We need the top edge member for the two ends of a wheeled hospital cabinet, 600 a year. It joins the deck to the end panel and spans 270 mm between two corner joints.

Take as datum the line 40 mm below the cabinet's top and 40 mm in from its end face. The corner caps are balls of 40 mm radius about that line's ends, and the member should run flush into them. Each joint offers two M5 countersunk screws, at 13 out and 26 up, and at 26 out and 13 up.

Deck and panel are 2 mm sheet, set 2 mm below the outer surfaces. Both reach 6.5 mm past the datum. The deck joint is sealed first, and the assembled top is then lowered onto the panel's edge. At the rear, a handle gusset beside each joint hooks up under the deck's edge along 48 mm, with up to 200 N. Disinfectant is wiped over everything daily. The cabinet holds a 2.5 kV pulse supply, and the member is earthed through its two joints, which are bare aluminium.

A constant section with two sheet grooves and screw points at its ends suits an extrusion, here 6063-T6, sawn to 270 mm and anodised against the disinfectant. The anodic film insulates, so both end faces are masked for it and stay bare where the screws clamp them to the joints.

The outside is a quarter round of 40 mm radius, flush with the caps. Each groove is 2.4 mm wide for the 2 mm sheet and 7 mm deep for its 6.5 mm lap. Its mouth flares by 0.7 mm on the outside and 1.2 mm on the inside, so the rail finds the panel as it comes down. At the deck the outer flare also holds the sealant.

The groove's inner lip is 2.4 mm thick and takes the gusset: 200 N x 4.5 mm over 48 mm of length gives about 20 MPa.

Two ports lie on the joint's screw positions and are tapped M5, 16 mm deep. A 2.1 mm slit opens each port inwards, so the die forms it with a tongue and needs no separate core there.

The model, in build123d:

```python
"""Short rail, standing on end: the datum line is the Z axis, with one end at z = 0; X points out of the cabinet and Y up."""

import math
from build123d import *

WIDTH = 350
EDGE_R = 40
CORNER_Y = WIDTH / 2 - EDGE_R
SHEET, RECESS = 2, 2
GROOVE_DEPTH = 7
GROOVE_PLAY = 0.2
LIP_SETBACK = 2.5
PROFILE_WALL = 2.4
OUTER_FLARE = 0.7
INNER_FLARE = 1.2
FLARE_L = 2
PORTS, PORT_R, PORT_SLIT, PORT_TAP = [(13, 26), (26, 13)], 4.5, 2.1, 16
PITCH = {2: 0.4, 3: 0.5, 4: 0.7, 5: 0.8, 6: 1, 10: 1.5, 12: 1.75}
DOWN = (Align.CENTER, Align.CENTER, Align.MAX)


def facing(point, way):
    """The place of a screw head or a hole's mouth that looks along way."""
    return Plane(point, z_dir=way).location


def holes(points, diameter):
    """Round holes in the current sketch."""
    with Locations(*points):
        Circle(diameter / 2, mode=Mode.SUBTRACT)


def edge_section():
    """The quarter-round extrusion, with a flared groove for a panel at each edge and two screw ports."""
    outer, inner = EDGE_R - RECESS + GROOVE_PLAY, EDGE_R - RECESS - SHEET - GROOVE_PLAY
    back, lip, chord = GROOVE_DEPTH + PROFILE_WALL, inner - PROFILE_WALL, sum(PORTS[0])
    half = PROFILE_WALL / math.sqrt(2)
    side = [(0, EDGE_R), (0, outer + OUTER_FLARE), (FLARE_L, outer), (GROOVE_DEPTH, outer), (GROOVE_DEPTH, inner), (LIP_SETBACK + FLARE_L, inner), (LIP_SETBACK, inner - INNER_FLARE),
            (LIP_SETBACK, lip), (GROOVE_DEPTH, lip), (GROOVE_DEPTH, chord - half - GROOVE_DEPTH)]
    with BuildSketch() as void:
        Circle(EDGE_R - PROFILE_WALL)
        Polygon((back, chord + half - back), (chord + half - back, back), (EDGE_R, back), (EDGE_R, EDGE_R), (back, EDGE_R), align=None, mode=Mode.INTERSECT)
        holes(PORTS, 2 * PORT_R)
        fillet(void.vertices().group_by(Axis.X)[0] + void.vertices().group_by(Axis.Y)[0], 0.8)
    with BuildSketch() as section:
        Polygon(*side, *[(v, u) for u, v in side[::-1]], (EDGE_R, EDGE_R), align=None)
        Circle(EDGE_R, mode=Mode.INTERSECT)
        with Locations(*PORTS):
            Circle(PORT_R)
        add(void.sketch, mode=Mode.SUBTRACT)
        holes(PORTS, 5 - PITCH[5])
        with Locations(*PORTS):
            Rectangle(2 * PORT_R, PORT_SLIT, rotation=225, align=(Align.MIN, Align.CENTER), mode=Mode.SUBTRACT)
    return section.sketch


length = 2 * CORNER_Y

with BuildPart() as part:
    extrude(edge_section(), length, dir=(0, 0, 1))
    with Locations(*[facing((u, v, z), (0, 0, way)) for u, v in PORTS for z, way in ((0, -1), (length, 1))]):
        Cylinder(5 / 2, PORT_TAP, align=DOWN, mode=Mode.SUBTRACT)

result = part.part
```
